At a robot's fixed elbow the forearm's front cheek is screwed firmly to the upper arm. Its rear cheek hangs free, and needs a spacer that supports it from the upper arm's rear tab.

Measured from the tab's outer face, the cheek lies from 4.5 to 6.0 mm. It is aluminium, with a 10.3 mm hole. The tab has an M2 thread on the same axis. The spacer is fitted last, from outside, through the cheek's hole. It should keep the cheek from moving sideways or off the end, but mustn't pull it toward the tab, as that would bend the forearm.

Loads are small: 50 g on the hand, 85 mm away, and knocks when the robot falls. Two in each robot, 1,200 a year. It is in plain view.

The shape is round throughout and only 1,200 are needed a year, so I turn it from black acetal bar in one chucking, with no mould to pay for.

A journal 10 mm across fills the cheek's hole with 0.3 mm of play. It is 6.4 mm long, which is 0.4 mm more than the distance to the cheek's outer face. The screw therefore clamps the bush against the tab and leaves the cheek unstressed. A flange of 12.5 mm overlaps the hole by 1.1 mm all round and keeps the cheek on; it is 2 mm thick, to bear the screw's head.

The bore is 2.2 mm, right through, for one M2 screw. A 0.3 mm chamfer on the free end helps it into the hole.

The part in build123d (millimetres):

```python
"""Elbow bush. Fills the gap between the upper arm's rear tab and the forearm's idler cheek."""

from build123d import *

T = 1.52
CLEAR = 2.2
CASE_H = 34
HORN_GAP, IDLER_GAP = 4.6, 3.1
HALF = (HORN_GAP + CASE_H + IDLER_GAP) / 2  # from the forearm's middle to the inner face of either cheek
OUTER = HALF + T
TOP, BOTTOM = HALF - HORN_GAP, IDLER_GAP - HALF  # faces of the servo that the upper arm holds at the shoulder; the rear tab's inner face is level with BOTTOM
CASE_PLAY = 0.2
SNUG = TOP + CASE_PLAY  # inner face of the upper arm's front plate
BUSH_D = 10
BUSH_FLANGE_D = 12.5
END_PLAY = 0.4
ELBOW_SHIFT = HALF - SNUG - T  # the forearm's front cheek lies on the upper arm's front plate
ELBOW_BUSH, ELBOW_FLANGE_T = OUTER + ELBOW_SHIFT + BOTTOM - T + END_PLAY, 2


def outline(*corners):
    """Gives a polygon as a face, its normal up; a corner (x, y, r) is rounded."""
    points = [Vector(*c[:2]) for c in corners]
    face = Face(Wire.make_polygon(points))
    for point, corner in zip(points, corners):
        if len(corner) > 2:
            face = face.fillet_2d(corner[2], [face.vertices().sort_by_distance(point)[0]])
    return face if face.normal_at().Z > 0 else -face


length = ELBOW_BUSH
with BuildPart() as part:
    with BuildSketch(Plane.XZ):
        add(outline((CLEAR / 2, 0), (BUSH_D / 2 - 0.3, 0), (BUSH_D / 2, 0.3), (BUSH_D / 2, length), (BUSH_FLANGE_D / 2, length),
                    (BUSH_FLANGE_D / 2, length + ELBOW_FLANGE_T), (CLEAR / 2, length + ELBOW_FLANGE_T)))
    revolve(axis=Axis.Z)

result = part.part
```
